Wanted: the end wall of a drawer-like control box that slides out from under a cart. The box needs one at each end.
- Body: one folded 2 mm steel sheet forming front, floor and back, open at both ends. Outside 500 mm deep and 261 mm high; inside bend radius 2. At the top, front and back turn in by 36 mm.
- Lid seal: a 10 mm wide foam strip, 4 to 14 mm in from the wall's outer face, on a rim level with the box's top.
- Slide on the outer face: three M4 screws, 192 mm apart about the middle, 45 mm above the underside. They take press-in nuts with a 5.4 mm shank.
- Load: 200 N a side, drawer fully out.
- Dust and splashes must stay out.
- 200 a year.

The wall has to close the body tightly and complete the lid's sealing rim, so it is one laser-cut blank with a single fold. DC01 folds cleanly, and at 2 mm it matches the body for welding.

The flat part is 496 mm long and fits just inside the body's ends, with 2 mm corners that follow its bends. The seam can then be welded all round.

The top edge folds inward by 15 mm, which gives the 10 mm foam a flat seat from the end of the bend to 1 mm short of the edge. This rim is 427.4 mm long and fits between the body's two turned-in edges with 0.3 mm at each end. Small reliefs beside the fold are filled by the seam's weld.

Three 5.4 mm holes take the press-in nuts, as 2 mm sheet is too thin to tap for M4. The nuts are open right through, so the slide's screws go in with sealant to keep dust and splashes out. The wall is symmetrical, so one part serves both ends.

CAD program (CadQuery, mm):

```python
"""Box side, lying on its outer face at z = 0. Y points up the wall, from the box's underside at y = 0; the wall's own lower edge is at y = 2."""

import cadquery as cq

SHEET, BEND_R = 2, 2
BOX_H = 261
BOX_RETURN = 36
SIDE_RETURN = 15
BOX_D = 500
SLIDE_Y = 22
SLIDE_Z = 45
SLIDE_INNER_HOLES = (36, 228, 420)
CLINCH_NUT = (5.4, 0.9, 7.9, 2)
SLIDE_NUTS = [(SLIDE_Y + y - BOX_D / 2, SLIDE_Z) for y in SLIDE_INNER_HOLES]

half, knee, rim = BOX_D / 2 - SHEET, BOX_H - SHEET - BEND_R - 1, BOX_D / 2 - BOX_RETURN - 0.3
end = [(half, SHEET), (half, BOX_H - SHEET), (rim + SHEET, BOX_H - SHEET), (rim + SHEET, knee)]  # the seam's weld fills the relief beside the rim

wall = (
    cq.Workplane("XY")
    .polyline(end + [(-x, y) for x, y in end[::-1]])
    .close()
    .extrude(SHEET)
    .edges("|Z")
    .edges("<X or >X")
    .fillet(BEND_R)
)

flange = (
    cq.Workplane("YZ")
    .moveTo(knee, 0)
    .lineTo(BOX_H - BEND_R - SHEET, 0)
    .tangentArcPoint((BEND_R + SHEET, BEND_R + SHEET))
    .lineTo(BOX_H, SIDE_RETURN)
    .lineTo(BOX_H - SHEET, SIDE_RETURN)
    .lineTo(BOX_H - SHEET, SHEET + BEND_R)
    .tangentArcPoint((-BEND_R, -BEND_R))
    .lineTo(knee, SHEET)
    .close()
    .extrude(rim, both=True)
)

nut_holes = cq.Workplane("XY").pushPoints(SLIDE_NUTS).circle(CLINCH_NUT[0] / 2).extrude(SHEET)

result = wall.union(flange).cut(nut_holes)
```
